This cover closes the gearbox of an indoor recliner drive and carries half of a 1,000 N push (1,500 N peak) from a ball bearing to the frame pin. With x along the screw from the front face, y up from its axis and z out from the seam, the body's rim spans x 0 to 69 and y −23 up to a 31 mm radius about (38, 19), with a 1.1 × 1.5 mm lip and 2.9 mm holes at (8.3, 27), (49.5, 40.5), (47, ±16), (64, ±16) and (8.3, −19). A 36.1 × 37.1 mm collar enters through the front wall, centred on y 4.5. Inside lie its 38.2 × 41.9 × 3 mm flange from x 14, a 17 mm hub at x 27, the 35 × 11 mm bearing from x 50, four stacked 5 × 20 mm connectors above y 28, a 6.4 mm cord neck at 43° about (38, 19), and a worm tip ending at z 10.9 that needs an adjustable stop for 105 N; the 10 mm pin crosses a 5 mm tab at x 83, y 0; 100,000 a year.

The cover is a ribbed box with many seats, so I mould it in glass-filled PA6, parted at the seam. Pockets, ribs and bosses then draw along z. Walls are 2.5 mm and most ribs start at 2.2 mm, thickening half a degree towards their roots.

Ribs stand before, under and behind the bearing, and the rear one passes the thrust to the wall that carries the lug. The lug is 8 mm thick and starts 3 mm from the seam, which leaves the tab its room. The pin presses on it with 500 N / (8 × 10 mm) = 6 MPa. Pockets cored from the gap leave a 2.5 mm skin and a full ring round the hole.

A 12 mm boss over the worm is drilled 5.1 mm for a hard pad and tapped M6 for a set screw, which adjusts the stop from outside. Seven wells take tapping screws. The rebate for the lip has 0.1 mm play.

The model, in CadQuery:

```python
"""Gearbox cover."""

import cadquery as cq
from math import acos, atan2, cos, degrees, hypot, radians, sin, tan

AXIS_Z = 23  # screw above the foot
CENTRES = 19  # worm above the screw
WORM_X = 38
CLEVIS_X = 83
DRAFT, FINE_DRAFT, SHUT_OFF = 1, 0.5, 3  # the last where steel shuts on steel
WALL, LEAD_IN = 2.5, 0.8
TRACK_W = 31
RAIL_TOP = 20.5
CHANNEL_BOTTOM = -11.5
SOCKET_PLAY = 0.15
SOCKET_WALL = 2.4
COLLAR_ROOM = SOCKET_PLAY + SOCKET_WALL + 0.1
COLLAR_DEPTH = 14
COLLAR_FLOOR = 3
FLANGE_RISE = 2.4
BEARING_X = 50
BEARING_D = 35
BEARING_W = 11
TANG_PAD = (4.5, 10)
HUB_D = 17
CASE_L, CASE_HALF, CASE_R, SHOULDER, SHOULDER_R, FOOT_CORNER, CASE_EDGE = 69, 22, 31, 39.5, 4, 4, 1.8
CREASE, SLOPE = 22, 20
ROOM = CASE_HALF - WALL
LUG_R, LUG_GAP, LUG_T, LUG_EDGE, PIN_HOLE = 12.5, 6, 8, 2.5, 10.2  # fork for a 10 mm clevis pin
SEAM_LIP, SEAM_LIP_H, SEAM_PLAY = 1.1, 1.5, 0.1
COVER_HOLE = 4.1
BOSS_D, WELL_D, CUP_D = 6.8, 7.6, 10.8
FRONT_SCREWS_X, MID_SCREWS_X, REAR_SCREWS_X, BEARING_SCREWS_Y, SEAT_Z = 8.3, 47, 64, 16, 19
COVER_SCREWS = [((FRONT_SCREWS_X, 27), 17.5, None), ((49.5, 40.5), 12.8, None), ((MID_SCREWS_X, BEARING_SCREWS_Y), SEAT_Z, None),
                ((REAR_SCREWS_X, BEARING_SCREWS_Y), SEAT_Z, 0), ((MID_SCREWS_X, -BEARING_SCREWS_Y), SEAT_Z, None),
                ((REAR_SCREWS_X, -BEARING_SCREWS_Y), SEAT_Z, 0), ((FRONT_SCREWS_X, -19), SEAT_Z, -90)]
BOSS_TIES = {1: 62, 4: -90, 6: -45}  # bosses that stand close to a wall, and the way in which they join it
CASE_RIB, CRADLE_X, CRADLE_PLAY, BEARING_WINDOW, PARTITION = 2.2, 27, 0.4, 25.4, 28  # ribs and cradles
PAD_Z = 11
PAD_BORE = 5.1
PAD_BOSS = 12
THRUST_D = 6
THRUST_TAP = 7.5
CORD_ANGLE = 43
CORD_NECK = 6.4
CORD_RIB_D = 8.4
CONNECTOR_D, CONNECTOR_L, CONNECTOR_X, CONNECTOR_PITCH, CONNECTOR_COUNT = 5, 20, 27, 5.1, 4  # stacked in a slot over the partition
CONNECTOR_SLOT, CONNECTOR_HOOK = CONNECTOR_D + 0.35, 1.3


def polar(radius, angle, about=(0, 0)):
    return about[0] + radius * cos(radians(angle)), about[1] + radius * sin(radians(angle))


def lean(height, angle=DRAFT):
    """How far a drafted face moves over that height."""
    return height * tan(radians(angle))


def span(x0, x1, y0, y1, z=0):
    """A rib by its edges at z, thickening with draft towards its root."""
    grow = 2 * lean(CASE_HALF, FINE_DRAFT)
    return (
        cq.Workplane(origin=((x0 + x1) / 2, (y0 + y1) / 2, z))
        .rect(x1 - x0, y1 - y0)
        .workplane(offset=CASE_HALF)
        .rect(x1 - x0 + grow, y1 - y0 + grow)
        .loft(ruled=True)
    )


def flare(at, z, radius, height, draft):
    """A round post or well that widens upwards from z."""
    return cq.Solid.makeCone(radius, radius + lean(height, draft), height, cq.Vector(*at, z))


WORM_AT = (WORM_X, CENTRES)
CORD_PLANE = cq.Plane(origin=(*WORM_AT, 0), xDir=(0, 0, 1), normal=(*polar(1, CORD_ANGLE), 0))


def case_outline(inset=0):
    """The gearbox at its seam: square below, round about the motor, with a straight shoulder over the track."""
    towards = degrees(atan2(SHOULDER - CENTRES, -WORM_X) - acos(CASE_R / hypot(WORM_X, SHOULDER - CENTRES)))
    foot = FOOT_CORNER - AXIS_Z
    arcs = [  # centre, radius, from, to
        (WORM_AT, CASE_R, 0, towards),
        ((SHOULDER_R, SHOULDER - SHOULDER_R / tan(radians(towards / 2))), SHOULDER_R, towards, 180),
        ((FOOT_CORNER, foot), FOOT_CORNER, 180, 270),
        ((CASE_L - FOOT_CORNER, foot), FOOT_CORNER, 270, 360),
    ]
    outline = cq.Workplane().moveTo(*polar(CASE_R - inset, 0, WORM_AT))
    for k, (centre, radius, start, end) in enumerate(arcs):
        r = radius - inset
        if k:
            outline = outline.lineTo(*polar(r, start, centre))
        outline = outline.threePointArc(polar(r, (start + end) / 2, centre), polar(r, end, centre))
    return outline.close()


def case_form(inset):
    """Half the gearbox as a solid from the seam up: its skin, or with an inset the room inside."""
    slope = cq.Plane(origin=(0, CREASE, CASE_HALF), xDir=(1, 0, 0), normal=(0, sin(radians(SLOPE)), cos(radians(SLOPE))))
    return (
        case_outline(inset)
        .extrude(CASE_HALF - inset, taper=DRAFT)
        .cut(cq.Workplane(slope).workplane(offset=-inset).rect(3 * CASE_L, 3 * CASE_L).extrude(CASE_HALF))
        .edges("|X and >Z")
        .edges(">Y")
        .fillet(3)
        .edges()
        .filter(lambda e: e.BoundingBox().zmin > 1 and not (e.Length() > CASE_L / 2 and abs(e.Center().y - CREASE) < 2))
        .fillet(0.6 if inset else CASE_EDGE)
    )


def collar_window(x0, x1, grow, draft=FINE_DRAFT):
    """Room for the collar from x0 to x1, opening with draft towards the seam."""
    side, low, high = min(TRACK_W / 2 + grow, ROOM - 0.2), CHANNEL_BOTTOM - grow, RAIL_TOP + grow
    return (
        cq.Workplane("YZ", origin=(x0, 0, 0))
        .polyline([(low - lean(side, draft), -SEAM_LIP_H), (high + lean(side, draft), -SEAM_LIP_H), (high, side), (low, side)])
        .close()
        .extrude(x1 - x0)
        .edges("|X")
        .edges(">Z")
        .fillet(5)
    )


def clevis_lug():
    """One lug of the fork, cored from the gap."""
    low, skin = LUG_GAP / 2, LUG_T - WALL
    root = CASE_L - 1.5
    lug = (
        cq.Workplane(origin=(0, 0, low))
        .moveTo(root, -LUG_R)
        .lineTo(CLEVIS_X, -LUG_R)
        .threePointArc((CLEVIS_X + LUG_R, 0), (CLEVIS_X, LUG_R))
        .lineTo(root, LUG_R)
        .close()
        .extrude(LUG_T, taper=DRAFT)
        .edges(">Z")
        .edges("not <X")
        .fillet(LUG_EDGE)
    )
    x0, x1 = CASE_L + 0.5 - CLEVIS_X, -2
    pockets = (
        cq.Sketch()
        .push([((x0 + x1) / 2, 0)])
        .rect(x1 - x0, 2 * (LUG_R - WALL))
        .reset()
        .circle(PIN_HOLE / 2 + WALL, mode="s")
        .rect(4 * LUG_R, 2, angle=-22, mode="s")
        .rect(4 * LUG_R, 2, angle=22, mode="s")
        .push([polar(8.8, angle) for angle in (-76, -38, 0, 38, 76)])
        .circle(1.3)
        .reset()
    )
    axis = (CLEVIS_X, 0, low)
    return (
        lug.cut(cq.Workplane(origin=axis).placeSketch(pockets).extrude(skin, taper=DRAFT))
        .cut(cq.Workplane(origin=axis).circle(PIN_HOLE / 2).extrude(LUG_T))
    )


def lead_in(x0, x1, y0, y1, size):
    """What a chamfer takes off the mouth of that pocket, at the seam."""
    return (
        cq.Workplane(origin=((x0 + x1) / 2, (y0 + y1) / 2, 0))
        .rect(x1 - x0 + 2 * size, y1 - y0 + 2 * size)
        .extrude(size, taper=45)
    )


def case_half():
    """The cover's shell, lug, bosses, and the ribs that hold collar, hub, bearing and connectors."""
    t, floor, play = CASE_RIB, -AXIS_Z, 0.1
    flange_from, flange_to, flange_room = COLLAR_DEPTH - play, COLLAR_DEPTH + COLLAR_FLOOR + play, COLLAR_ROOM + FLANGE_RISE + 0.2
    pocket_from, pocket_to, boss_y, tie = BEARING_X - play, BEARING_X + BEARING_W + play, BEARING_SCREWS_Y, BEARING_D / 2 + 0.4
    slim = lean(ROOM, FINE_DRAFT)  # the ribs thicken by this towards their roots
    post, slot_from, slot_to = PARTITION + t / 2 + CONNECTOR_SLOT, CONNECTOR_X - 0.3, CONNECTOR_X + CONNECTOR_L + 0.3
    ribs = [
        (flange_from - slim - t, flange_from - slim, floor, PARTITION),  # before, behind and above the collar's flange
        (flange_to + slim, flange_to + slim + t, floor, PARTITION),
        (1, flange_to + t, PARTITION - t / 2 - 0.4, PARTITION + t / 2 - 0.4),
        (CRADLE_X - t / 2, CRADLE_X + t / 2, floor, PARTITION + t / 2),  # cradle for the wheel's hub; with the next two it walls the wires off the gears
        (CRADLE_X, MID_SCREWS_X, PARTITION - t / 2, PARTITION + t / 2),
        (MID_SCREWS_X - t / 2, MID_SCREWS_X + t / 2, boss_y + 1, PARTITION + t / 2),
        (pocket_from - slim - t, pocket_from - slim, floor, tie + 1),  # before, under and behind the bearing
        (BEARING_X + (BEARING_W - t) / 2, BEARING_X + (BEARING_W + t) / 2, floor, tie + 1),
        (pocket_to + slim, pocket_to + slim + t + 0.4, floor, tie + 1),
        (MID_SCREWS_X, CASE_L, tie, tie + t),  # leads the thrust to the lug, as the floor does
        (pocket_to + 1, CASE_L, floor, -boss_y),  # joins the corner's boss to both walls
        (slot_from - t, slot_from + 4, post, post + t),  # hooks that keep the connectors on the partition and let the wires pass
        (slot_from - t, slot_from, post - CONNECTOR_HOOK, CENTRES + CASE_R),
        (slot_to - 4, slot_to + t, post, post + 3.5),
        (slot_to, slot_to + t, post - CONNECTOR_HOOK, post + 3.5),
    ]
    room = case_form(WALL)
    for rib in ribs:
        room = room.cut(span(*rib))
    for k, (at, seat, _) in enumerate(COVER_SCREWS):
        room = room.cut(flare(at, 0, BOSS_D / 2, CASE_HALF, FINE_DRAFT))
        if k in BOSS_TIES:
            half_width = (BOSS_D - 1.2) / 2
            boss_tie = span(0, BOSS_D - 1.5, -half_width, half_width)
            room = room.cut(boss_tie.rotate((0, 0, 0), (0, 0, 1), BOSS_TIES[k]).translate((*at, 0)))
        room = room.cut(flare(at, seat - WALL, CUP_D / 2, CASE_HALF, FINE_DRAFT))
    # shuts the connectors' slot
    room = room.cut(span(WORM_X - t / 2, WORM_X + t / 2, PARTITION, post, CONNECTOR_COUNT * CONNECTOR_PITCH - ROOM + 0.1))

    half = (
        case_form(0)
        .cut(room)
        .union(clevis_lug())
        .cut(collar_window(-1, flange_from + 1, COLLAR_ROOM))
        .cut(collar_window(-1, LEAD_IN, COLLAR_ROOM, SHUT_OFF))  # the window's outer edge leans more
        .cut(collar_window(flange_from, flange_to, flange_room))
        .cut(collar_window(flange_to - 1, flange_to + t + 1, 1.2))
    )
    for x0, x1, d in ((CRADLE_X - t, CRADLE_X + t, HUB_D + CRADLE_PLAY), (pocket_from - TANG_PAD[0] - 1, pocket_to + t + 1.2, BEARING_WINDOW), (pocket_from, pocket_to, BEARING_D + 0.04)):
        half = half.cut(cq.Workplane("YZ", origin=(x0, 0, 0)).circle(d / 2).extrude(x1 - x0))
    return (
        half.cut(lead_in(flange_from, flange_to, CHANNEL_BOTTOM - flange_room + 0.4, RAIL_TOP + flange_room - 0.4, 1))
        .cut(lead_in(CRADLE_X - t, CRADLE_X + t, -HUB_D / 2, HUB_D / 2, LEAD_IN))
        .cut(lead_in(pocket_from, pocket_to, -BEARING_D / 2, BEARING_D / 2, 0.35))
    )


def seam_lip(play):
    """The lip on the inner half of the wall, broken at the collar and the cord; with play, its rebate."""
    height = SEAM_LIP_H + 2 * play
    x0, x1 = -1, COLLAR_DEPTH + COLLAR_FLOOR + CASE_RIB + 1 - play
    y0, y1 = -AXIS_Z, RAIL_TOP + 11 - play
    collar = cq.Workplane(origin=((x0 + x1) / 2, (y0 + y1) / 2, 0)).rect(x1 - x0, y1 - y0).extrude(height)
    cord = (
        cq.Workplane()
        .rect(10, CORD_RIB_D + 2 - 2 * play)
        .extrude(height)
        .rotate((0, 0, 0), (0, 0, 1), CORD_ANGLE)
        .translate((*polar(CASE_R, CORD_ANGLE, WORM_AT), 0))
    )
    return (
        case_outline(WALL - SEAM_LIP - play)
        .extrude(height)
        .cut(case_outline(WALL + 2 * play).extrude(height))
        .cut(collar)
        .cut(cord)
    )


def cord_hole():
    return cq.Workplane(CORD_PLANE).workplane(offset=CASE_R - WALL - 1).circle(CORD_NECK / 2).extrude(WALL + 2)


def screw_well(at, seat, opens):
    """Room for a screw's head, open to one side where the wall is near."""
    height = CASE_HALF - seat + 1
    if opens is None:
        return flare(at, seat, WELL_D / 2, height, DRAFT)
    top_d = WELL_D + 2 * lean(height)
    return (
        cq.Workplane(origin=(WELL_D / 2, 0, 0))
        .slot2D(2 * WELL_D, WELL_D)
        .workplane(offset=height)
        .slot2D(WELL_D + top_d, top_d)
        .loft(ruled=True)
        .rotate((0, 0, 0), (0, 0, 1), opens)
        .translate((*at, seat))
    )


boss_z = PAD_Z + 0.5
cover = (
    case_half()
    .union(cq.Workplane(obj=flare(WORM_AT, boss_z, PAD_BOSS / 2, ROOM + 0.3 - boss_z, DRAFT)))
    .cut(cq.Workplane(origin=(*WORM_AT, PAD_Z)).circle(PAD_BORE / 2).extrude(CASE_HALF - PAD_Z))
    .cut(cq.Workplane(origin=(*WORM_AT, CASE_HALF - THRUST_TAP)).circle(THRUST_D / 2).extrude(THRUST_TAP))
)
for at, seat, opens in COVER_SCREWS:
    cover = cover.cut(screw_well(at, seat, opens)).cut(flare(at, 0, COVER_HOLE / 2, seat, -FINE_DRAFT))
cover = cover.cut(seam_lip(SEAM_PLAY)).cut(cord_hole())

result = cover
```
